- Where the cables leave a robot's base joint and enter its turret, something must grip them and keep splashed coolant out of the joint.
- Seat: an as-cast recess in the turret, 31 radius, with one flat 28 from the axis, 12 deep. Its floor has a 54 hole.
- Five millimetres below the seat's floor stands a fixed tube with a 52 bore, on the same axis. Every cable must run straight down into it.
- Cables: two of 12, one of 10, five of 6, one of 5.5 and three of 5 mm.
- The 10, three of the 6, the 5.5 and the three 5 mm cables go on together as one round bundle. The other four branch off in the turret.
- The turret turns 160° each way. The cables twist below this part and must not turn in it.
- 300 a year.

Gripping twelve cables of five sizes and sealing against a rough cast wall is work for rubber. This is a compression-moulded NBR disc, 12 mm thick, which fills its recess.

It is 1 mm larger than the recess in radius and at the flat. That oversize takes up the casting's roughness. It also squeezes the disc inward, so holes moulded at the cables' own diameters close on them. The flat stops the disc turning when the cables twist.

Eight holes form the bundle that goes on: the 10 mm cable in the middle, and seven round it at 10.7 mm radius. The bundle's centre is moved 10.5 mm toward the flat. This leaves the other side for the four cables that branch off.

Every hole lies within 24.3 mm of the axis, so all cables drop straight into the 52 mm tube. The thinnest rubber between two holes is 2.7 mm. The disc has no slit, so it must be threaded on before the plugs.

The model, in FreeCAD:

```python
"""J1 grommet."""

import math
import FreeCAD as App
import Part
from FreeCAD import Vector

GROMMET_T = 12
J1_GROMMET_SEAT = (31, 28)
J1_TRUNK_Y = 10.5
TRUNK_R = 10.7
TRUNK_START = 42
TRUNK = (10, 6, 6, 5, 5.5, 5, 6, 5)  # power and encoder of J3, J4, J6 and J5: the first in the middle, the others round it
TURRET_CABLES = ((12, (11, -13)), (6, (21, 2)), (12, (-11, -13)), (6, (-21, -2)))  # power and encoder of J1 and J2


def polar(r, angle, centre=(0, 0)):
    return centre[0] + r * math.cos(math.radians(angle)), centre[1] + r * math.sin(math.radians(angle))


def ring(circle, count, start=0, centre=(0, 0)):
    """Points on a bolt circle."""
    return [polar(circle / 2, start + 360 * k / count, centre) for k in range(count)]


def flatted(r, flat):
    """A disc with a flat toward +y."""
    disc = Part.makeCylinder(r, GROMMET_T)
    return disc.cut(Part.makeBox(2 * r, r, GROMMET_T, Vector(-r, flat, 0)))


TRUNK_POINTS = [(0, 0), *ring(2 * TRUNK_R, len(TRUNK) - 1, TRUNK_START)]
J1_GROMMET = flatted(*(size + 1 for size in J1_GROMMET_SEAT)), [*((d, (x, y + J1_TRUNK_Y)) for d, (x, y) in zip(TRUNK, TRUNK_POINTS)), *TURRET_CABLES]


def grommet(plug, holes):
    return plug.cut([Part.makeCylinder(d / 2, GROMMET_T, Vector(x, y, 0)) for d, (x, y) in holes])


result = grommet(*J1_GROMMET)
Part.show(result)
```
